- Drives a 30-tooth bronze wheel of module 2 and takes its torque from a motor shaft that plugs into it. x = 0 is the wheel's axis, + toward the motor.
- Wheel: 60 mm pitch diameter, 64 mm at the throat, axis 40 mm away and crossed at 90°. One right-handed start, 20° pressure angle.
- Bearings: 17 × 40 × 12 from x = −43 to −31, and 25 × 47 × 12 from 32 to 44. Each takes thrust away from the wheel.
- Seal lip on 25 mm diameter, between x = 50 and 57.
- Motor shaft: 13.96 mm, reaching in to x = 38. Its 5 mm key spans x = 41 to 66 and stands to 9 mm from the axis. The motor's pilot begins at x = 71.
- 3,000 rpm; at most 1.9 N m and 1.33 kN thrust either way.
- No thread grinder.
- 10,000 a year.

The 40 mm centres less the wheel's 30 mm leave a 20 mm pitch diameter. The thread slides on bronze at 3,000 rpm, so the shaft is 16MnCr5, turned and threaded from bar and then carburised. Its flanks are polished, since they cannot be ground; the journals and bore are.

The worm's 24 mm tip cuts the wheel's throat circle over 2 × √(32² − 28²) = 31 mm, so the thread is 32 mm long, measured at the middle of its bevelled ends. Its core is 15.2 mm thick. In a jam, bending and thrust together give about 55 MPa there.

A 28 mm collar and a 21 mm shoulder pass the thrust to the bearings.

The motor end is bored 14 mm, with a slotted keyway. A 19.6 mm relief at its bottom lets the slotting tool run out. The keyway's corners lie 9.64 mm from the axis, 0.14 mm beyond a 19 mm relief, where the tool would strike solid steel. The wall is 2.7 mm at the relief and 2.9 mm at the keyway's corners. The shaft ends at x = 70, 1 mm short of the pilot.

The part in build123d (millimetres):

```python
"""Worm shaft, drawn along z, which is the brief's x. The flanks are polished after hardening, since no thread grinder is at hand"""

from math import pi, radians, tan
from build123d import *

CENTRES = 40
DRAFT = 1.5
EDGE = 1
LEAD_IN = 0.5
BEARINGS = {"6006": (30, 55, 13), "6005": (25, 47, 12), "6203": (17, 40, 12), "6201": (12, 32, 10)}
OUTPUT_BEARING, INPUT_BEARING, END_BEARING, TAIL_BEARING = BEARINGS.values()
JOURNAL_OVER = 0.01  # k5 and k6
INPUT_BEARING_X, END_BEARING_X = 32, -31  # inner faces
STUB_D = 14
MODULE, TEETH, PRESSURE_ANGLE = 2, 30, 20  # one right-handed start
LEAD = pi * MODULE
WHEEL_PITCH_R = MODULE * TEETH / 2
WORM_PITCH_R = CENTRES - WHEEL_PITCH_R
WORM_TIP_R, WORM_ROOT_R, WORM_ROOT_W, WORM_THREAD_L = WORM_PITCH_R + MODULE, WORM_PITCH_R - 1.2 * MODULE, 1.5, 32
WORM_NECK_R, WORM_NECK_X, WORM_COLLAR_R, WORM_SHOULDER_R, WORM_COLLAR_W, WORM_END_X = 7.4, 24, 14, 10.5, 3, 70
WORM_BORE_X, WORM_RELIEF_D, WORM_RELIEF_W, WORM_KEYWAY_W, WORM_KEYWAY = 35.5, 19.6, 4.15, 5.05, 9.3  # DIN 6885: 5 D10 wide, 16.3 over the bore; the relief clears its corners


def lean(height, angle=DRAFT):
    """How far a drafted wall leans over that height."""
    return height * tan(radians(angle))


def outline(*corners):
    """A closed outline through corners (x, y), or (x, y, radius) where they are rounded."""
    with BuildSketch() as sketch:
        with BuildLine():
            Polyline([corner[:2] for corner in corners], close=True)
        make_face()
        for corner in corners:
            if len(corner) > 2:
                fillet(sketch.vertices().sort_by_distance(corner[:2])[0], corner[2])
    return sketch.sketch


def turned(*corners):
    """The solid of a half section (radius, z) about z."""
    with BuildPart() as part:
        revolve(Plane.XZ * outline(*corners), Axis.Z)
    return part.part


def worm_section(stock=0.0):
    """From the end away from the motor to the motor's end; stock is what is left on the journals for grinding."""
    far, near = (END_BEARING[0] + JOURNAL_OVER) / 2 + stock, (INPUT_BEARING[0] + JOURNAL_OVER) / 2 + stock
    tail, thread, run_out = END_BEARING_X - END_BEARING[2], WORM_THREAD_L / 2, WORM_TIP_R - WORM_NECK_R
    return [(far - LEAD_IN, tail), (far, tail + LEAD_IN), (far, END_BEARING_X), (WORM_SHOULDER_R, END_BEARING_X), (WORM_SHOULDER_R, END_BEARING_X + WORM_COLLAR_W),
            (WORM_NECK_R, -WORM_NECK_X), (WORM_NECK_R, -thread - run_out / 2), (WORM_TIP_R, run_out / 2 - thread), (WORM_TIP_R, thread - run_out / 2), (WORM_NECK_R, thread + run_out / 2),
            (WORM_NECK_R, WORM_NECK_X), (WORM_COLLAR_R, INPUT_BEARING_X - WORM_COLLAR_W), (WORM_COLLAR_R, INPUT_BEARING_X), (near, INPUT_BEARING_X),
            (near, WORM_END_X - 2 * (LEAD_IN + stock)), (near - stock - LEAD_IN, WORM_END_X)]


section, bore, relief = worm_section(), STUB_D / 2, WORM_BORE_X + WORM_RELIEF_W
top = WORM_TIP_R + EDGE / 2
mouth = WORM_ROOT_W / 2 + lean(top - WORM_ROOT_R, PRESSURE_ANGLE)
with BuildPart() as groove:
    with BuildLine() as path:
        Helix(LEAD, LEAD, WORM_PITCH_R)
    sweep(Plane.XZ * outline((WORM_ROOT_R, -WORM_ROOT_W / 2), (top, -mouth), (top, mouth), (WORM_ROOT_R, WORM_ROOT_W / 2)), path.line, is_frenet=True)
with BuildPart() as worm:
    add(turned((0, section[0][1]), *section, (bore + LEAD_IN, WORM_END_X), (bore, WORM_END_X - LEAD_IN), (bore, relief), (WORM_RELIEF_D / 2, relief),
               (WORM_RELIEF_D / 2, WORM_BORE_X), (0, WORM_BORE_X)))
    with BuildSketch(Plane.XY.offset(relief)):
        Rectangle(WORM_KEYWAY, WORM_KEYWAY_W, align=(Align.MIN, Align.CENTER))
    extrude(amount=WORM_END_X - relief, mode=Mode.SUBTRACT)
    for turn in range(-4, 4):
        add(Pos(Z=turn * LEAD) * groove.part & Cylinder(2 * top, 2 * WORM_NECK_X, mode=Mode.PRIVATE), mode=Mode.SUBTRACT)

result = worm.part
```
